Holds a small gearmotor down on the flat base plate of a pupils' robot car. Datum: the motor can's front end, on the shaft's line.

- Can: 13.8 mm long, round, 11.8 to 12.2 mm across, with flats top and bottom 10 mm apart. It lies on the plate on one flat.
- A gearbox of 12 x 10 mm starts at the datum and runs forward; it stays uncovered.
- Plate: 3 mm thick, with two 2.2 mm holes 4.8 mm behind the datum, 9.25 mm to either side.
- The wheel, 14.8 mm ahead of the datum, pushes up with 6 N.
- Pressing a wheel on pushes the motor back with up to 50 N.
- The motor must not creep along or turn.
- Pupils fit it with a small screwdriver, from below the plate.
- 6,000 a year, indoors up to 40 °C.

If the saddle itself clamped the can, a thick can would hold the ears off the plate and the screws would bend them. So I separate the two jobs. The ears seat flat, with the roof 0.05 mm above the can, and four slim crush ribs grip its shoulders. They stand 0.3 mm inside a 12 mm can's outline, and the saddle is 12.3 mm wide inside, so it takes the whole range.

The wheel's 6 N levers the can about its rear end: 6 x 28.6 / 12.8 = 13 N on the front cradle, little for two M2 screws. The ears are 3.5 mm thick, with hexagonal pockets that stop the nuts from turning.

The saddle ends at the datum. If the motor slips back under a wheel being pressed on, its gearbox meets the saddle within half a millimetre. Pulling outward, only the ribs hold, so the motor should be held.

It is moulded in ABS, cored out between two 2 mm cradles, with walls of about 1.1 mm. The ribs lean so that the core draws.

The part in build123d (millimetres):

```python
"""Motor bracket: the origin is midway between the screws, z = 0 under the ears, +y toward the wheel.

The brief's datum lies at (0, 4.8, 5). CAN_FRONT_Y and BRACKET_Y are measured from the car's middle.
"""

import math
from build123d import *

UP = (Align.CENTER, Align.CENTER, Align.MIN)
CUT = Mode.SUBTRACT
SIDES = (-1, 1)  # left, right
DRAFT = 1
M2_HOLE = 2.2


def lean(height, degrees=DRAFT):
    """How far a drafted wall leans over its height."""
    return height * math.tan(math.radians(degrees))


def polar(radius, degrees):
    return radius * math.cos(math.radians(degrees)), radius * math.sin(math.radians(degrees))


MOTOR_W, MOTOR_H = 12, 10  # N20 section
CAN_FRONT_Y = 53
BRACKET_X, BRACKET_Y = 9.25, 48.2  # its screws
SADDLE_W, SADDLE_L, SADDLE_ROOF, SADDLE_RIB, SADDLE_END_DRAFT = 14.7, 12.8, 1.2, 2, 2.5
SADDLE_PLAY, SADDLE_SIDE_PLAY, NUT_PLAY = 0.05, 0.15, 0.15  # over the can, beside it, and round a nut
SADDLE_CRUSH, GRIP_ANGLE, GRIP_LEAN, GRIP_W, GRIP_H = 0.3, 50, 28, 0.7, 0.6
EAR_W, EAR_H = 8, 3.5
M2_NUT_AF = 4
M2_NUT_H = 1.6


def place(x, y, angle=0):
    return Location((x, y, 0), (0, 0, angle))


def saddle_body():
    """The bracket's saddle before it is hollowed; its outer end bears on the gearbox."""
    with BuildPart() as saddle:
        for z in (0, MOTOR_H + SADDLE_PLAY + SADDLE_ROOF):
            with BuildSketch(Plane.XY.offset(z)):
                with Locations((0, CAN_FRONT_Y - BRACKET_Y - SADDLE_L / 2)):
                    Rectangle(SADDLE_W - 2 * lean(z), SADDLE_L - 2 * lean(z, SADDLE_END_DRAFT))
        loft()
        fillet(saddle.edges().group_by(Axis.Z)[-1].filter_by(Axis.Y), 0.8)
        ends = saddle.faces().sort_by(Axis.Y)
        fillet([edge for edge in ends[0].edges() + ends[-1].edges() if edge.center().Z > 0.1], 0.3)
    return saddle.part


def saddle_room():
    """The room for the N20 can: two cradles at the ends, each with two crush ribs, and cored out between them."""
    roof, axis, half = MOTOR_H + SADDLE_PLAY, MOTOR_H / 2, MOTOR_W / 2 + SADDLE_SIDE_PLAY
    crest_x, crest_z = polar(MOTOR_W / 2 - SADDLE_CRUSH, GRIP_ANGLE)
    with BuildPart() as room:
        with BuildSketch(Plane.XZ):
            with Locations((0, axis)):
                Circle(half)
            Rectangle(2 * MOTOR_W, roof, align=(Align.CENTER, Align.MIN), mode=Mode.INTERSECT)
            Polygon((-half - lean(axis + 0.1), 0), (half + lean(axis + 0.1), 0), (half, axis + 0.1), (-half, axis + 0.1), align=None)
            with Locations(*[place(s * crest_x, axis + crest_z, -s * GRIP_LEAN) for s in SIDES]):
                Polygon((0, 0), (GRIP_W / 2, GRIP_H), (-GRIP_W / 2, GRIP_H), align=None, mode=CUT)
        extrude(amount=SADDLE_L, both=True)
        with BuildSketch():
            with Locations((0, CAN_FRONT_Y - BRACKET_Y - SADDLE_L / 2)):
                Rectangle(2 * (half + lean(axis + 0.1)), SADDLE_L - 2 * SADDLE_RIB)
        extrude(amount=roof, taper=DRAFT)
    return room.part


saddle, room = saddle_body(), saddle_room()
with BuildPart() as bracket:
    with BuildSketch():
        SlotCenterToCenter(2 * BRACKET_X, EAR_W)
    extrude(amount=EAR_H, taper=DRAFT)
    fillet(bracket.edges().group_by(Axis.Z)[-1], 0.4)
    add(saddle)
    add(room, mode=CUT)
    with BuildSketch(Plane.XY.offset(EAR_H)) as pockets:  # for ISO 4032 M2 nuts; they run on up the saddle's walls
        with GridLocations(2 * BRACKET_X, 0, 2, 1):
            RegularPolygon((M2_NUT_AF + NUT_PLAY) / 2, 6, major_radius=False, rotation=30)
    extrude(amount=MOTOR_H, taper=-DRAFT / 2, mode=CUT)
    extrude(pockets.sketch, amount=-M2_NUT_H, mode=CUT)
    with GridLocations(2 * BRACKET_X, 0, 2, 1):
        Cylinder(M2_HOLE / 2 + 0.1, EAR_H, align=UP, mode=CUT)

result = bracket.part
```
